The head of a pod opener must meet the pod's latches at the right height. It stands on two legs, and this part goes between leg and head to set that height. The gap is 0.76 mm by design, and anything from 0.3 to 1.2 once the parts are made.

The height is measured with the head wired, before its face plate and hood go on. The part must go in from the leg's outer side after the screws are slackened, without taking out screws or cables.

From the middle of the leg's top, in mm:

- Leg top: 9.53 along x, 70 along y, flat.
- Two M4 screws at y ±27, on the centre line.
- Two cables, in 6.5 mm holes at y -2 and 8, on the centre line. Only one leg has them.

A push of 100 N on the head, 150 above the legs, gives 15 N m over both legs. The joint is exposed to wiping with diluted isopropanol. One part per leg, two legs, 50 machines: 100 a year.

Height is set by choosing a thickness, so the part is a flat shim, laser cut from stainless sheet and tumbled. Stainless needs no coating against the wiping, and the sheet's thickness stays what was picked. The nominal shim is 0.76; the same outline can be cut from other sheets for gaps between 0.3 and 1.2.

It covers the leg's top, 9.53 x 70, with corners of radius 1. All four openings are slots that run out at one long edge. The shim can therefore slide in past the slackened screws and the cables, where closed holes would mean taking the head off. The slots are 4.5 wide for the screws and 6.5 for the cables, and their round ends are centred on the centre line. A spine at least 1.5 mm wide holds the shim together while it is handled.

Each leg takes 7.5 N m, or 7.5 / 0.054 = 139 N at a screw, which presses only lightly on the 510 mm² that remain. Both legs use the same shim.

The model, in OpenSCAD:

```openscad
// Leg shim.

$fn = 96;

SIDES = [-1, 1];
PLATE_10 = 9.53;
CLEAR_4 = 4.5;
LEG_FROM = 418;
LEG_TO = 488;
LEG_Y = (LEG_FROM + LEG_TO) / 2;
LEG_SCREW_PITCH = 54;
CABLE_Y = [451, 461];
CABLE_HOLE = 6.5;
LEG_SHIM = 0.76;
CORNER_R = 1;

// Origin: the middle of the leg's top. Cut in 0.3 to 1.21, and picked to bring the head to the height of the pod's latches; it slides in past the slackened screws and the cables
slots = concat(
    [for (s = SIDES) [s * LEG_SCREW_PITCH / 2, CLEAR_4]],
    [for (y = CABLE_Y) [y - LEG_Y, CABLE_HOLE]]
);

module rounded_rectangle(width, height, r) {
    offset(r = r)
        square([width - 2 * r, height - 2 * r], center = true);
}

module slot(separation, width) {
    hull()
        for (s = SIDES)
            translate([s * separation / 2, 0])
                circle(d = width);
}

module shim() {
    linear_extrude(height = LEG_SHIM)
        difference() {
            rounded_rectangle(PLATE_10, LEG_TO - LEG_FROM, CORNER_R);
            for (p = slots)
                translate([-PLATE_10 / 2, p[0]])
                    slot(PLATE_10, p[1]);
        }
}

shim();
```
